This is the main beam of a demolition arm's middle section. Its root pivot is the datum, and the tip pivot lies 2,585 mm along. Plates for both pivots and for the cylinders lie flat against its flanks, 180 mm apart. The root boss has a radius of 53 mm, and at the tip the next arm needs 170 mm free behind its pivot. When the arm folds, its neighbour leaves 108 mm below the centreline. The lifting cylinder acts 1,285 mm from the root, where bending peaks at 100 kN m with 295 kN of thrust. A hose shield on top, couplings at 1,940 to 2,020 mm and hose hoops at 770 mm are mounted on it. Eighty a year work in wet rubble.

The flanks must be flat and parallel, and the load is bending, so a rolled box tube does the work without long seams. The width is given as 180 mm. I take 200 mm of height, which leaves 8 mm to the folded neighbour, and a 12 mm wall.

That section has 456 cm³. Bending gives 100,000 / 456 = 220 MPa, and the thrust adds 295,000 / 8,170 = 36 MPa. S355 carries the sum.

The tube is sawn square from 70 to 2,400 mm, clear of both pivots. The wall is thick enough to be tapped directly: M10 on top for the shield and in both flanks for the couplings, and M8 for the hoops. No nuts are needed inside a closed beam. The outer corners have a radius of 24 mm, so 152 mm of each flank stays flat for the plates.

CAD program (build123d, mm):

```python
"""Second arm tube."""

from build123d import *

def grid(xs, ys):
    return [(x, y) for x in xs for y in ys]


THROUGH = 2000  # the reach of a cut that goes through all
HOOP_BOLTS = grid((-68, 68), [0])
ARM2_SECTION = (180, 200, 12, 24)
ARM2_TUBE = (70, 2400)
ARM2_HOOP_X = 770
SHIELD_BOLTS, SHIELD_STUDS = grid((760, 1400), (-50, 50)), grid((1992, 2042), (-60, 60))  # the front bolts stand tall over their nuts, to tie a tool's hoses to
BULKHEAD_AT = 1850
COUPLING_BOLTS = grid((90, 170), (-40, 40))


def holes(diameter, points, plane=Plane.XY, depth=None):
    """Holes down from the plane, or right through."""
    with Locations(*[plane.location * Pos(*point) for point in points]):
        Cylinder(diameter / 2, depth or 2 * THROUGH, align=(Align.CENTER, Align.CENTER, Align.MAX if depth else Align.CENTER), mode=Mode.SUBTRACT)


width, height, wall, radius = ARM2_SECTION
with BuildPart() as tube:
    with BuildSketch(Plane.YZ.offset(ARM2_TUBE[0])):
        RectangleRounded(width, height, radius)
        RectangleRounded(width - 2 * wall, height - 2 * wall, radius - wall, mode=Mode.SUBTRACT)
    extrude(amount=ARM2_TUBE[1] - ARM2_TUBE[0])
    holes(10, SHIELD_BOLTS + SHIELD_STUDS, Plane.XY.offset(height / 2), 2 * wall)
    holes(10, [(BULKHEAD_AT + x, z) for x, z in COUPLING_BOLTS], Plane.XZ)
    holes(8, [(ARM2_HOOP_X, z) for z, _ in HOOP_BOLTS], Plane.XZ)

result = tube.part
```
